Live flies collect in this box under a table-top trap. The user looks in, pulls it off and washes it. It needs 0.6 litre. Datum: trap axis, table z = 0, x toward the motor; mm.

- Ring above: seat z 46.5, inside a skirt of radius 88. Four ramped lugs at ±60° and ±135° reach in to radius 87.05 at z 44, and slope back to the skirt by z 45.3.
- Motor housing beside it, fixed: its wall is an arc of radius 86.3 about (126, 0), and its foot stands at (77, 0).
- A chute turns inside: radius 35.7 at the top, 29 at its mouth, z 32.
- Stopper in the floor: body 20.6 across, made for a floor 1.5 thick. Its flange, 24 across, hangs 2 below the floor.

The box helps to carry the trap, about 3 N, and gets knocked in the sink. 200,000 a year.

The housing takes a bite out of the round, so the box is a crescent. Its inner wall follows the housing on an arc of 87.5 mm, and the flange there keeps 0.6 mm clear. About 180 cm² inside by 42 mm deep gives 0.75 litre, and the chute still swings free.

SAN from a polished injection mould gives a clear view at moderate cost. Walls are 1.5 mm with 1.4° of draft, and the corners are rounded for mould and sponge. Two ribs stiffen the long side walls.

The flange's radius is 87.7 mm, so each lug overlaps it by 0.65 mm: enough to hold, little enough to pull off by hand. A small flat on the flange keeps the scar of the gate clear of the skirt.

Three feet lift the floor 3 mm, which leaves 1 mm under the stopper. With the housing's foot they spread the load.

The part in FreeCAD (millimetres):

```python
"""Collection box."""

import math

import FreeCAD as App
import Part
from FreeCAD import Vector

WALL = 1.5
CUP_DRAFT = 1.4  # degrees
PLAY = 0.3
RING_R = 90
STEP_R = 87
SKIRT_R, SEAT_Z = 88, 46.5  # inside of the skirt, and seat of the box
RIM_SPAN = STEP_R - 13, RING_R + 5  # radii between which all features of the rim lie
CUP_R, FLOOR_Z, LENS_X, BITE_R = 86.3, 3, 126, 87.5  # the walls between housing and box are arcs about LENS_X
BOX_TIP = 3.5
CUP_EDGE = 1
RIM_R = SKIRT_R - PLAY  # flange of the box
RIB_ANGLE, FOOT_R, FOOT_D = 88, 63, 7.4  # two ribs and three feet
SCAR_FLAT = 0.6  # on the flange, so that the scar of the gate clears the skirt
STOPPER_AT = (67, 116.5)
STOPPER_D = 20.6

ORIGIN, UP = Vector(0, 0, 0), Vector(0, 0, 1)


def polar(r, angle):
    return r * math.cos(math.radians(angle)), r * math.sin(math.radians(angle))


def lean(height):
    return height * math.tan(math.radians(CUP_DRAFT))


def polygon_face(points):
    return Part.Face(Part.makePolygon(points + points[:1]))


def turned(*points, arc=360):
    """A section (r, z) revolved about z; a part turn is centred on +x."""
    body = polygon_face([Vector(r, 0, z) for r, z in points]).revolve(ORIGIN, UP, arc)
    return body.rotated(ORIGIN, UP, -arc / 2) if arc < 360 else body


def tapered(start, end, z0, width0, z1, width1):
    """A radial slab whose width changes with height."""
    section = polygon_face([
        Vector(start, -width0 / 2, z0),
        Vector(start, width0 / 2, z0),
        Vector(start, width1 / 2, z1),
        Vector(start, -width1 / 2, z1),
    ])
    return section.extrude(Vector(end - start, 0, 0))


def plan(radius, inner_radius, corner, z):
    """Outline of the box (a crescent)."""
    # centre of the rounded corner, tangent to both arcs
    to_axis, to_lens = radius - corner, inner_radius + corner
    x = (LENS_X ** 2 + to_axis ** 2 - to_lens ** 2) / (2 * LENS_X)
    y = math.sqrt(to_axis ** 2 - x ** 2)

    # ends of the outer and the inner arc
    outer_x, outer_y = x * radius / to_axis, y * radius / to_axis
    inner_x = LENS_X - (LENS_X - x) * inner_radius / to_lens
    inner_y = y * inner_radius / to_lens

    points = [
        Vector(outer_x, -outer_y, z),
        Vector(-radius, 0, z),
        Vector(outer_x, outer_y, z),
        Vector(x + corner, y, z),
        Vector(inner_x, inner_y, z),
        Vector(LENS_X - inner_radius, 0, z),
        Vector(inner_x, -inner_y, z),
        Vector(x + corner, -y, z),
        Vector(outer_x, -outer_y, z),
    ]
    return Part.Wire([Part.Arc(*points[i:i + 3]).toShape() for i in (0, 2, 4, 6)])


def cup(radius, inner_radius, corner, top, bottom, edge):
    """A drafted body under an outline, its lower edge rounded."""
    inset = lean(top - bottom)
    lower = plan(radius - inset, inner_radius + inset, corner - inset, bottom)
    upper = plan(radius, inner_radius, corner, top)
    body = Part.makeLoft([lower, upper], True, True)
    base = min(body.Faces, key=lambda face: face.CenterOfMass.z)
    return body.makeFillet(edge, base.Edges)


floor = FLOOR_Z + WALL
box = cup(CUP_R, BITE_R, BOX_TIP, SEAT_Z, FLOOR_Z, CUP_EDGE)

# flange
flange = Part.Face(plan(RIM_R, BITE_R - 0.6, BOX_TIP, SEAT_Z - WALL)).extrude(Vector(0, 0, WALL))
scar = Part.makeBox(
    WALL, RIM_R, 4 * WALL, Vector(SCAR_FLAT - RIM_R - WALL, -RIM_R / 2, SEAT_Z - 2 * WALL)
)
box = box.fuse(flange.cut(scar)).removeSplitter()

box = box.cut(cup(CUP_R - WALL, BITE_R + WALL, BOX_TIP - WALL, SEAT_Z, floor, 0.6))

inside = CUP_R - WALL - lean(SEAT_Z - floor)
rib = turned(
    (inside - 1.5, floor - 0.5),
    (inside + 0.5, floor - 0.5),
    (CUP_R - 1, SEAT_Z),
    (CUP_R - WALL - 1, SEAT_Z),
    arc=10,
).common(tapered(*RIM_SPAN, FLOOR_Z, 1.7, SEAT_Z, 0.9))
for angle in (RIB_ANGLE, -RIB_ANGLE):
    box = box.fuse(rib.rotated(ORIGIN, UP, angle))

foot = turned((FOOT_D / 2 - 1.2, 0), (FOOT_D / 2 - 0.1, 0), (FOOT_D / 2, FLOOR_Z), (FOOT_D / 2 - 1.3, FLOOR_Z))
for angle in (60, 180, 300):
    box = box.fuse(foot.translated(Vector(*polar(FOOT_R, angle), 0)))

stopper = Part.makeCylinder(STOPPER_D / 2, WALL, Vector(*polar(*STOPPER_AT), FLOOR_Z))
result = box.cut(stopper).removeSplitter()
Part.show(result)
```
